Five panes on the front of a sewer camera have to be pressed onto their O-rings, and no glue is allowed.

From the optical axis, in mm: the panes lie on a flat face of 56 × 58. One is 32 across, on the axis; four are 14 across, at (±15.5, ±19), with LEDs behind them. All are 3 thick, give or take 0.2. Each comes with a rubber ring, 1.5 thick and 3 wide, that lies on its rim. The face has blind M2.5 threads at (±21, 0) and (0, ±22). A key must still reach the M3 cap screws at (±24.5, ±9.5), whose heads are level with the face.

The gas behind reaches 1 bar. LED light must not creep sideways into the lens. This is the crawler's nose, so it gets knocked, and a 0.5 kg accessory may be clipped round it. 150 a year.

One frame clamps all five panes. It is milled from 6061-T6, 6 mm thick, with the outline of the face behind it, and anodised black. The front edge is chamfered 1.5 mm.

Each pane has a pocket 0.2 mm wider than itself and 4.2 deep. That is 3 for the glass and 1.2 for the rubber, which is squeezed by a fifth. So the rubber takes up the scatter of the glass, and the frame's metal never presses on it. A 1.8 mm lip presses on the rubber's full 3 mm, leaving clear openings of 26 and 8 mm.

Walls of at least 1.3 mm stay between the lens's pocket and those of the LEDs, and keep their light apart. At 1 bar the gas pushes with only about 100 N on all panes together. The squeezed rubber pushes harder: roughly 2 MPa on 690 mm² makes 1.4 kN, or 350 N on each M2.5 screw, and about twice that if all the glass is at its thickest. A stainless M2.5 screw yields at about 1.5 kN, so the four hold. These are countersunk, so nothing stands out. Notches at the sides leave the M3 screws open to a key.

The part in FreeCAD (millimetres):

```python
"""Lens frame."""

import FreeCAD as App
import Part
from FreeCAD import Vector

CLEARANCE = {2: 2.4, 2.5: 2.9, 3: 3.4, 4: 4.5, 5: 5.5, 6: 6.6}  # ISO 273
HEAD_D = {2: 3.8, 2.5: 4.5, 3: 5.5, 4: 7, 5: 8.5, 6: 10}  # ISO 4762
PLAY = 0.1
BEZEL_T = 6
GLASS_T = 3
CUSHION_T, CUSHION_W = 1.5, 3  # a flat rubber ring beds each pane on its O-ring, and takes up the 0.2 by which glass is thicker or thinner
GLASS_SEAT = GLASS_T + 0.8 * CUSHION_T
SHELL_W = 56
SHELL_H = 58
LENS_WINDOW_D = 32
LED_WINDOW_D = 14
LENS_BEZEL_SCREWS = [(sx * 24.5, sz * 9.5) for sx in (1, -1) for sz in (1, -1)]
LENS_FRAME_SCREWS = [spot for s in (1, -1) for spot in ((s * 21, 0), (0, s * 22))]
HEAD_LEDS = [(sx * 15.5, sz * 19) for sx in (1, -1) for sz in (1, -1)]
UP = Vector(0, 0, 1)
DOWN = Vector(0, 0, -1)


def glass_seats(points, d):
    """In the back of a bezel: room for a round pane and its cushion, and the opening in front of them."""
    tools = []
    for x, y in points:
        tools.append(Part.makeCylinder(d / 2 + PLAY, GLASS_SEAT, Vector(x, y, 0), UP))
        tools.append(Part.makeCylinder(d / 2 - CUSHION_W, BEZEL_T, Vector(x, y, 0), UP))
    return tools


def countersunk(points, d, depth, below=0):
    """For ISO 10642 screws, whose heads lie that far below the face."""
    head = 2.24 * d + 2 * below
    sink = (head - CLEARANCE[d]) / 2
    tools = []
    for x, y in points:
        cone = Part.makeCone(head / 2, CLEARANCE[d] / 2, sink, Vector(x, y, BEZEL_T), DOWN)
        hole = Part.makeCylinder(CLEARANCE[d] / 2, depth - sink, Vector(x, y, BEZEL_T - sink), DOWN)
        tools.append(cone.fuse(hole))
    return tools


def notches(points, d):
    """Counterbores for cap screws that run out through the nearest side of the plate."""
    width = HEAD_D[d] + 1
    r = width / 2
    tools = []
    for x, y in points:
        way = 1 if x > 0 else -1
        low, high = Vector(x, y - r, 0), Vector(x, y + r, 0)
        end = Vector(way * 2 * width, 0, 0)
        wire = Part.Wire([
            Part.Arc(low, Vector(x - way * r, y, 0), high).toShape(),
            Part.LineSegment(high, high + end).toShape(),
            Part.LineSegment(high + end, low + end).toShape(),
            Part.LineSegment(low + end, low).toShape(),
        ])
        tools.append(Part.Face(wire).extrude(Vector(0, 0, BEZEL_T)))
    return tools


def make_lens_frame():
    """It presses the five windows onto their O-rings, through their cushions, and keeps the LEDs' light out of the lens."""
    frame = Part.makeBox(SHELL_W, SHELL_H, BEZEL_T, Vector(-SHELL_W / 2, -SHELL_H / 2, 0))
    corners = [e for e in frame.Edges if abs(e.CenterOfMass.z - BEZEL_T / 2) < 0.01]
    frame = frame.makeFillet(2, corners)
    rim = [e for e in frame.Edges if e.CenterOfMass.z > BEZEL_T - 0.01]
    frame = frame.makeChamfer(1.5, rim)
    tools = glass_seats([(0, 0)], LENS_WINDOW_D)
    tools += glass_seats(HEAD_LEDS, LED_WINDOW_D)
    tools += countersunk(LENS_FRAME_SCREWS, 2.5, BEZEL_T)
    tools += notches(LENS_BEZEL_SCREWS, 3)
    for tool in tools:
        frame = frame.cut(tool)
    return frame.removeSplitter()


result = make_lens_frame()
Part.show(result)
```
